A walking toy robot for children has a green lamp in its chest, and this piece is the window over it. It goes in from behind, against a flat seat in the ABS chest shell: the seat's opening is 22 mm across and straight for 2 mm, then flares to 26 mm at the bezel's front, 5 mm before the seat, while behind the seat there is a round pocket 27 mm across and 5.5 mm deep. The tip of a 5 mm LED stands 6.7 mm behind the seat, on the same axis. A child may press, knock or drop the toy on it, and it must not come out forward under a 90 N pull; 100,000 are needed a year.

The window must glow, take knocks and stay in. I mould it in green-tinted polycarbonate, which is clear and far tougher than acrylic, from a polished mould.

A flange 26.6 mm across and 1.4 mm thick lies behind the seat and is bonded there. It is wider than the 22 mm opening, so a pull from the front loads the flange and not only the glue. The window itself is 21.7 mm across, with 0.15 mm of play all round.

Its face is a dome that rises 5.6 mm from the seat, 0.6 mm proud of the bezel. The inside is domed too, so the wall stays between 1.5 and 1.9 mm and cools without sink marks. The LED's tip needs no room in it: it ends 5.3 mm behind the flange. The gate sits on the flange's edge, where the bezel hides its scar.

The model, in CadQuery:

```python
"""Chest lens."""

import math
import cadquery as cq

LENS_R = 11
BEZEL_R = 14.5


def polar(radius, angle, centre=(0, 0)):
    return centre[0] + radius * math.cos(math.radians(angle)), centre[1] + radius * math.sin(math.radians(angle))


def cap_middle(radius, base, top):
    """The point halfway along a ball's arc, from its pole down to a rim of that radius."""
    r = (radius ** 2 + (top - base) ** 2) / (2 * (top - base))
    return polar(r, 90 - math.degrees(math.asin(radius / r)) / 2, (0, top - r))


def make_chest_lens():
    """A dome on a flange; z = 0 is the seat."""
    r = LENS_R - 0.15
    return (
        cq.Workplane("XZ")
        .moveTo(0, 5.6)
        .threePointArc(cap_middle(r, 2, 5.6), (r, 2))
        .lineTo(r, 0)
        .lineTo(BEZEL_R - 1.2, 0)
        .lineTo(BEZEL_R - 1.2, -1.4)
        .lineTo(r - 1.5, -1.4)
        .lineTo(r - 1.6, 1)
        .threePointArc(cap_middle(r - 1.6, 1, 3.9), (0, 3.9))
        .close()
        .revolve(360, (0, 0), (0, 1))
    )


result = make_chest_lens()
```
